This web closes the rear of the right outer wing panel on an unmanned aircraft, just ahead of the aileron. It runs 990 mm, from the wing joint to the tip.

Take the root leading edge and the flat underside as datum. Both skins end 206.2 mm aft, and nothing may stand behind them, because the aileron swings ±20° about a line at 207 mm. The lower skin's bonding face is 1.5 mm up. The upper one, measured 202.2 mm aft, is 16.7 mm up at the joint and 10.1 mm at the tip. It falls aft at 12°.

The root rib and six more butt against the front face, the six at 235 to 840 mm from the joint and at most 150 mm apart. A fixed length of trailing edge is bonded to the rear face over the first 238 mm. The aileron's air load is about 30 N at 3 g, spread along its length. Volume: 12 a year.

Both skins need a full-width glue face here, since this web is all that closes the panel's rear edge. I choose 4 mm aircraft plywood with its rear face flush with the skin ends, so the aileron's space stays free.

The front face is about 15 mm high at the joint and 9 mm at the tip. A laser cuts this taper. It cuts square, though, and the upper skin falls at 12°: over 4 mm that would leave a wedge-shaped gap of 0.85 mm. The upper edge is therefore bevelled on the router afterwards. Taper and bevel together make the piece right-handed.

The ribs support it at short intervals, so 30 N along the aileron hardly bends it. It has no openings and leaves a plain face for the trailing edge.

The part in build123d (millimetres):

```python
"""Right aileron spar. x = 0 is the aircraft's middle, and the right wing lies at -x, with the joint at -550; y runs aft from the middle of the web's thickness, 204.2 mm behind the root leading edge; z = 0 is the wing's flat underside."""

import math
from build123d import *

SKIN = 1.3
BOND = 0.18  # bond line
FRAME_T = 4
JOINT_X = 550
TIP_X = 1540
HINGE_Y, HINGE_GAP = 207, 0.8  # one straight hinge line along the underside
AFT_ROOT, AFT_TIP = 73, 42  # chord behind the hinge line
SWEEP, SWEEP_CURL = 18, 62  # the leading edge falls back by a straight share and a share that curls in at the tip
THICKNESS, NOSE_Z, WEDGE, EDGE = 0.127, 8, 12, 1.7  # section: depth, nose height, angle and thickness of the trailing edge
REAR_Y = HINGE_Y - HINGE_GAP  # where the skins end
LEFT, RIGHT = SIDES = (1, -1)


def tan(degrees):
    return math.tan(math.radians(degrees))


def inset(polygon, depth):
    """A control polygon moved by depth to the right of its run."""
    legs = [(Vector(b) - Vector(a)).normalized() for a, b in zip(polygon, polygon[1:])]
    normals = [Vector(leg.Y, -leg.X) for leg in (legs[0], *legs, legs[-1])]
    return [tuple(Vector(p) + (m + n) * (depth / (1 + m.dot(n))))[:2] for p, m, n in zip(polygon, normals, normals[1:])]


def wing_aft(x):
    return AFT_ROOT + (AFT_TIP - AFT_ROOT) * max(x - JOINT_X, 0) / (TIP_X - JOINT_X)


def wing_curves(x, depth=0, rear=REAR_Y):
    """Upper and lower side at x, depth under the surface, from the nose to rear: Bezier polygons and lines in (y, z)."""
    out = max(x - JOINT_X, 0) / (TIP_X - JOINT_X)
    nose = SWEEP * out + SWEEP_CURL * out ** 4
    front, edge = HINGE_Y - nose, HINGE_Y + wing_aft(x)
    crest, straight = THICKNESS * (edge - nose), HINGE_Y - 20

    def wedge(y):
        return y, EDGE + (edge - y) * tan(WEDGE)

    rise = inset([(nose, NOSE_Z + BOND / 2), (nose, 0.55 * NOSE_Z + 0.45 * crest), (nose + 0.16 * front, crest), (nose + 0.4 * front, crest)], depth)
    fall = inset([(nose + 0.4 * front, crest), (nose + 0.55 * front, crest), wedge(straight - 0.16 * front), wedge(straight)], depth)
    chin = inset([(nose, NOSE_Z - BOND / 2), (nose, 1), (nose + 0.05 * front, 0), (nose + 0.2 * front, 0)], -depth)
    return [rise, fall, [fall[-1], (rear, wedge(rear)[1] - depth / math.cos(math.radians(WEDGE)))]], [chin, [chin[-1], (rear, depth)]]


def height(side, y):
    """How high that side of a section lies at y."""
    run = next(run for run in side if run[-1][0] >= y)
    low, high, n = 0, 1, len(run) - 1
    for _ in range(30):
        t = (low + high) / 2
        at, z = (sum(math.comb(n, k) * t ** k * (1 - t) ** (n - k) * p[i] for k, p in enumerate(run)) for i in (0, 1))
        low, high = (t, high) if at < y else (low, t)
    return z


def station(x, outline):
    return Plane.YZ.offset(x) * outline


def under_skin(x, y):
    """Height of the bond line under the upper skin."""
    return height(wing_curves(x, SKIN + BOND)[0], y)


REAR_SPAR_Y = REAR_Y - FRAME_T / 2


def rear_spar_section(x):
    """Bevelled to lie against both skins."""
    return [(-FRAME_T / 2, SKIN + BOND), (FRAME_T / 2, SKIN + BOND), *((s * FRAME_T / 2, under_skin(x, REAR_SPAR_Y + s * (FRAME_T / 2 - 0.001))) for s in SIDES)]


def aileron_spar_ends(hand):
    return [(hand * x, rear_spar_section(x)) for x in (JOINT_X + BOND, TIP_X)][::hand]


sections = aileron_spar_ends(RIGHT)

ends = [Face(station(x, Wire.make_polygon(section))) for x, section in sections]
with BuildPart() as web:
    loft(ends, ruled=True)

result = web.part
```
